- Job: passes the force of a hydraulic jack into the underside of a press's top beam, and keeps the jack's head centred there.
- Datum: the jack's axis, at the face of its head.
- Head: a 43.5 mm disc with 3 mm rounded edges. A pilot, 13.8 mm across, rises 9.5 mm from it. Round the pilot runs a groove 4.6 mm wide and 9.2 mm across at its bottom, centred 4.5 mm up.
- Beam: a flat steel plate 80 mm wide; the beam's two webs stand over it, 60 mm apart inside.
- Load: up to 118 kN, straight up. Unloaded, the head must not drop out, yet must turn freely by hand.
- For service the head is released from behind the beam.
- Damp workshop, 20 jobs a day for ten years; 3,000 a year.

This is a block in compression with a locating hole, so I cut it from 10 mm S355 plate and weld it to the beam. The thickness leaves 0.5 mm above the 9.5 mm pilot, so the disc carries the force and not the pilot's tip.

The disc is flat over 37.5 mm. On a pad 36 mm long, less the hole, about 930 mm² bears: 118 kN / 930 mm² = 127 MPa, well below the yield of 355. Across the beam the pad is 50 mm wide, which brings the force to within 5 mm of each web.

The hole is 14.5 mm, 0.7 mm over the pilot, so the head drops in and turns easily. An M4 hole from the rear face, 4.5 mm above the underside, meets the pilot's groove. A screw there holds the head up without clamping it. The first 8 mm of that hole is opened to 4.5 mm, and the rest is tapped. The screw's hole is plugged when pad and beam are powder coated together.

The model, in OpenSCAD:

```openscad
// Saddle pad.

$fn = 96;

PAD_L = 36;
PAD_W = 50;
PAD_T = 10;
PAD_R = 1;
PAD_HOLE = 14.5;
KEEPER_Z = 4.5;
KEEPER_HOLE = 4.5;
KEEPER_HOLE_L = 8;
M4_SCREW = [4, 7, 3];

eps = 0.01;

module pad() {
    difference() {
        linear_extrude(PAD_T)
            difference() {
                offset(r = PAD_R)
                    square([PAD_L - 2 * PAD_R, PAD_W - 2 * PAD_R], center = true);
                circle(d = PAD_HOLE);
            }

        // Tapped from behind for the keeper screw
        translate([0, PAD_W / 2, KEEPER_Z])
            rotate([90, 0, 0]) {
                cylinder(d = M4_SCREW[0], h = PAD_W / 2);
                translate([0, 0, -eps])
                    cylinder(d = KEEPER_HOLE, h = KEEPER_HOLE_L + eps);
            }
    }
}

pad();
```
